A tow tractor's controls are wired on the bench, then dropped into the tail as one unit. Design what carries them.

It rests on two steel bars, 40 mm wide and 545 mm apart at their centres, with M6 threads 100 mm to each side. Datum: the front bar's centre, x rearwards, y left. The opening above runs from x −26 to 576. Cables rise at y 178. A bridge with bolt ends lies 9 mm below the bars' tops.

Fixings, M4 unless noted, as x/y:
- contactors: 45 and 110 / 47 and 123
- drivers: 215 and 320 / 15 and 145
- rail: 30 and 480 / −85
- circuit board, M3: 405 and 505 / 35 and 125

Devices weigh about 4 kg. They must be replaceable from above, with nobody reaching underneath. Dry, 300 a year.

Everything has to be fixed from above, with only 9 mm free below, so loose nuts are out. I use a 2 mm sheet with holes for self-clinching nuts: ten of 5.4 mm for M4 and four of 4.2 mm for M3. Their bodies stand only 2 mm below the sheet.

The sheet is galvanised before it is cut. It needs no painting.

Both long edges are bent up 18 mm. They stiffen the span between the bars: 40 N over 545 mm gives 2.7 N m, which the edges alone carry at 13 MPa. They also keep a dropped screw from rolling off the sides.

The tray is 585 mm long, flush with the bars' outer edges, and passes the opening with 6 mm to spare in front. At 336 mm wide it leaves 10 mm to the cables on the left. Four 6.6 mm holes take the M6 screws.

The model, in CadQuery:

```python
"""Electrics tray.

x runs forwards here, against the brief's, and the front bar's centre lies at x = -1300; y is to the left, and z = 0 is the bars' tops.
"""

import cadquery as cq

CLEAR_HOLE = {3: 3.4, 4: 4.5, 5: 5.5, 6: 6.6, 8: 9, 10: 11}
CLINCH = {3: (4.2, 6.3, 1.5), 4: (5.4, 7.9, 2), 5: (6.4, 8.7, 2)}  # self-clinching nuts: hole, body, height
BAR_SCREW_Y = 100
TRAY_T = 2
TRAY_HALF = 168
TRAY_BAR_XS = (-1300, -1845)
RAIL_AT = (-1555, -85)
RAIL_SCREWS = [(RAIL_AT[0] + side * 225, RAIL_AT[1]) for side in (-1, 1)]
CONTACTOR_AT, CHARGE_CONTACTOR_AT, CONTACTOR_SCREW_PITCH = (-1410, 85), (-1345, 85), 76
DRIVERS, DRIVER_SCREW_PITCH = [(-1515, 80), (-1620, 80)], 130
RELAY_BOARD_AT = (-1755, 80)
RELAY_BOARD_SIZE = (110, 100)
RELAY_BOARD_HOLES = [(x * (RELAY_BOARD_SIZE[0] / 2 - 5), y * (RELAY_BOARD_SIZE[1] / 2 - 5)) for x in (-1, 1) for y in (-1, 1)]
RELAY_SCREWS = [(RELAY_BOARD_AT[0] + x, RELAY_BOARD_AT[1] + y) for x, y in RELAY_BOARD_HOLES]
CONTACTOR_SCREWS = [(x, y + side * CONTACTOR_SCREW_PITCH / 2) for x, y in (CONTACTOR_AT, CHARGE_CONTACTOR_AT) for side in (-1, 1)]
DRIVER_SCREWS = [(x, y + side * DRIVER_SCREW_PITCH / 2) for x, y in DRIVERS for side in (-1, 1)]
GEAR_SCREWS = CONTACTOR_SCREWS + DRIVER_SCREWS
TRAY_SCREWS = [(x, side * BAR_SCREW_Y) for x in TRAY_BAR_XS for side in (-1, 1)]

length = TRAY_BAR_XS[0] - TRAY_BAR_XS[1] + 40
back_x = TRAY_BAR_XS[1] - 20

inside = (
    cq.Workplane("XY", origin=(back_x, 0, TRAY_T))
    .box(length, 2 * (TRAY_HALF - TRAY_T), 18 - TRAY_T, centered=(False, True, False))
    .edges("|X and <Z")
    .fillet(TRAY_T)
)
tray = (
    cq.Workplane("XY", origin=(back_x, 0, 0))
    .box(length, 2 * TRAY_HALF, 18, centered=(False, True, False))
    .edges("|X and <Z")
    .fillet(2 * TRAY_T)
    .cut(inside)
)
for points, diameter in ((TRAY_SCREWS, CLEAR_HOLE[6]), (GEAR_SCREWS + RAIL_SCREWS, CLINCH[4][0]), (RELAY_SCREWS, CLINCH[3][0])):
    tray = tray.cut(cq.Workplane("XY").pushPoints(points).circle(diameter / 2).extrude(TRAY_T))

result = tray
```
